This bracket carries the inner ends of a wheel's links on the outside of the frame rail. Its back lies on the rail's flat web; take that face as datum, and the middle link's axis as height zero.

All three axes run fore and aft, 28.9 mm off the rail. The upper and lower arms turn on 8 mm pins at +50 and −50 mm, and each arm's end is 28 mm wide over its bushes. At zero, four of the eight hold a toe link on an 8 mm pin between two sliding bushes of 10 mm outside diameter, which pass into the bracket. The arms swing between 19 degrees below level and 3 above.

The rail offers M6 bolt holes at +27.5 and −0.5, and 3 mm locating-pin holes at +44.5 and −17.5. Toward the axle, at the lower and middle pins, keep everything, pin heads included, within 27 mm of the arm end's middle, since a motor moves there. A hard landing loads the lower pin with 850 N, outward and down. Grit and drizzle. Eight a year.

Every pin wants a cheek on both sides, so that it works in double shear, and all the cheeks want one common back. That is a channel. A 6061-T6 section, 34.9 wide, 41.3 deep and 3.175 thick, leaves 28.6 mm inside: 0.6 mm of play for a 28 mm arm end. It is sawn to 124 mm, which leaves 12 mm beyond the outer pins' centres.

Both cheeks are drilled and reamed in line in one jig, 8 mm for the arms and 10 mm for the toe link's bushes, with 0.4 mm chamfers as lead-in. The same jig places the bolt and locating-pin holes, so link positions don't depend on play round the M6 bolts.

The 850 N is shared by two cheeks: 425 / (8 × 3.175) = 17 MPa under the pin. The channel takes 17.5 mm of the 27 mm allowed toward the axle, and a pin head fits in the rest. Two 22 mm windows between the pins on each cheek save weight.

The part in OpenSCAD (millimetres):

```openscad
// Pivot bracket.

$fn = 96;
eps = 0.01;

TRACK = 900;
TYRE_D = 330;
HUB_X = TRACK / 2;
AXLE_Z = TYRE_D / 2;
WALL = 3.175;
CLEAR_M6 = 6.6;
RAIL_X = 216;
BEAM_Z = 223;
BOLT_RISE = 14;
ARM_L = 172;
ARM_HANG = 15;
EYE_RISE = 50;
EYE_X = HUB_X - 39;
PIVOT_X = EYE_X - ARM_L * cos(ARM_HANG);
PIVOT_Z = AXLE_Z + ARM_L * sin(ARM_HANG);
PIN_D = 8;
BRACKET_W = 34.925;
BRACKET_DEPTH = 41.275;
BRACKET_L = 124;
BRACKET_WINDOW_D = 22;
LEAD_IN = 0.4;
DOWEL_D = 3;
DOWEL_RISE = 31;
TOE_BUSH_D = 10;
SIDES = [1, -1];

// A drilled hole, up from z = 0; sink chamfers both mouths.
module hole(d, depth, sink = 0) {
    translate([0, 0, -eps])
        cylinder(d = d, h = depth + 2 * eps);
    if (sink > 0)
        for (mouth = [0, 1])
            translate([0, 0, mouth * depth])
                mirror([0, 0, mouth])
                    translate([0, 0, -eps])
                        cylinder(r1 = d / 2 + sink + eps, r2 = d / 2 - eps, h = sink + 2 * eps);
}

// A hole across both legs.
module cross_hole(y, z, d, sink = 0) {
    translate([-BRACKET_W / 2, y, z])
        rotate([0, 90, 0])
            hole(d, BRACKET_W, sink);
}

// Back on y = 0, legs toward +y.
module channel(width, depth) {
    w = width / 2;
    polygon([
        [-w, 0], [w, 0], [w, depth], [w - WALL, depth],
        [w - WALL, WALL], [WALL - w, WALL], [WALL - w, depth], [-w, depth]
    ]);
}

module pivot_bracket_holes() {
    for (level = [-1, 0, 1])
        cross_hole(PIVOT_X - RAIL_X, level * EYE_RISE, level == 0 ? TOE_BUSH_D : PIN_D, LEAD_IN);

    for (bolt = [[BOLT_RISE, CLEAR_M6], [DOWEL_RISE, DOWEL_D]], up = SIDES)
        translate([0, 0, BEAM_Z - PIVOT_Z + up * bolt[0]])
            rotate([-90, 0, 0])
                hole(bolt[1], WALL);

    for (up = SIDES)
        cross_hole((BRACKET_DEPTH + WALL) / 2, up * EYE_RISE / 2, BRACKET_WINDOW_D);
}

difference() {
    translate([0, 0, -BRACKET_L / 2])
        linear_extrude(height = BRACKET_L)
            channel(BRACKET_W, BRACKET_DEPTH);
    pivot_bracket_holes();
}
```
